In a camera head, a stepper's 5 mm shaft with two flats lies in an upright slot that is open at the top and takes all its torque. We need 50,000 parts a year to close that slot, so that the shaft can't lift out when the head is turned over with its 80 g camera drum. The slot's top face lies 2.55 mm above the shaft's axis, level with two posts of 2.7 mm radius that stand 6.5 mm to either side and have pilots for 2 mm screws with 3.8 mm heads.

The slot holds the torque, so this part only sees lift: 80 g is 0.8 N, and the shaft carries part of that. A flat strip is enough.

Its underside lies on both posts and the slot, 0.05 mm above the shaft, which therefore can't rise noticeably. It needs no recess, and it can't be fitted the wrong way round. I make it 2 mm thick and 5.4 mm wide with round ends that follow the posts, which leaves room for the screw heads. The holes are 2.3 mm.

It is moulded in acetal. The tool parts at the underside, two pins form the holes, and the edges have 0.6° of draft.

CAD program (build123d, mm):

```python
"""Shaft cap. The origin is in its underside, midway between the holes and 2.55 mm above the shaft's axis; z points up."""

from functools import cache
from build123d import *

DRAFT = 0.6
CLEAR_R = 1.15
POST_LEFT = -22.4
POST_RIGHT = 29.4
POST_LEFT_Y = 9.7
POST_RIGHT_Y = 6.5
POST_R = 2.7
CAP_T = 2
ADD = Mode.ADD
CUT = Mode.SUBTRACT
ON_BASE = (Align.CENTER, Align.CENTER, Align.MIN)


def point(axis, level, u, v):
    return Vector({"x": (level, u, v), "y": (u, level, v), "z": (u, v, level)}[axis])


def rounds(axis, start, end, places, radius, end_radius=None, mode=ADD):
    """Pins, bosses or holes from start to end; conical if the end has a radius of its own."""
    way, length = point(axis, 1 if end > start else -1, 0, 0), abs(end - start)
    with Locations(*[Plane(point(axis, start, u, v), z_dir=way).location for u, v in places]):
        if end_radius is None:
            Cylinder(radius, length, align=ON_BASE, mode=mode)
        else:
            Cone(radius, end_radius, length, align=ON_BASE, mode=mode)


def post_places(side):
    x, y = (POST_LEFT, POST_LEFT_Y) if side < 0 else (POST_RIGHT, POST_RIGHT_Y)
    return [(x, -y), (x, y)]


@cache
def make_shaft_cap():
    with BuildPart() as cap:
        with BuildSketch():
            SlotCenterToCenter(2 * POST_RIGHT_Y, 2 * POST_R, rotation=90)
        extrude(amount=CAP_T, taper=DRAFT)
        rounds("z", 0, CAP_T, [(0, y) for _, y in post_places(1)], CLEAR_R, mode=CUT)
    return cap.part


result = make_shaft_cap()
```
